- One of two arms that carry a rail scraper and swing it by 92° about a wheel's axle. 120 needed yearly.
- Datum: the axle's centre. The arm turns on a 17 mm journal, 3.7 mm long, which it shares with a rubber friction washer.
- The washer (25 mm outside) presses on one face of the arm, a 23 mm collar on the other. Their grip holds the scraper where it is put.
- The washer is 2 mm thick when free and must be squeezed by 0.3 mm.
- A 20 mm wide bridge leg is fixed to the arm by two M3 screws, 74 and 104 mm from the datum.
- A hand pushes the scraper with 50 N, 144 mm from the axle, shared by both arms.
- Wet, gritty.

Thickness comes first. The journal is 3.7 mm long and the squeezed washer takes 1.7 mm, which leaves 2 mm for the arm.

The eye is 28 mm across, so both the 25 mm washer and the 23 mm collar bear on it fully. Its bore is 17.3 mm, 0.3 mm over the journal, to turn freely after painting.

The shank is 20 mm wide, like the bridge leg, and ends 8 mm beyond the outer screw. Each arm takes 25 N. Just outside the eye that gives 3.3 N·m over 133 mm³, or 24 MPa, so plain S235 is ample.

Everything lies in one plane, so the arm is laser-cut complete with its 3.2 mm screw holes and needs no bend. Powder coating keeps off rust.

The model, in CadQuery:

```python
"""Outer scraper arm."""

import cadquery as cq

SPACER_D = 17
SCRAPER_T = 2
ARM_SCREW_ZS = (74, 104)

eye = 28
top = ARM_SCREW_ZS[1] + 8

arm = (
    cq.Workplane("XZ")
    .center(0, top / 2)
    .rect(20, top)
    .extrude(SCRAPER_T / 2, both=True)
    .edges("|Y")
    .fillet(2)
    .union(cq.Workplane("XZ").circle(eye / 2).extrude(SCRAPER_T / 2, both=True))
)
arm = (
    arm.faces("<Y")
    .workplane(origin=(0, 0, 0))
    .hole(SPACER_D + 0.3)
    .pushPoints([(0, z) for z in ARM_SCREW_ZS])
    .hole(3.2)
)

result = arm
```
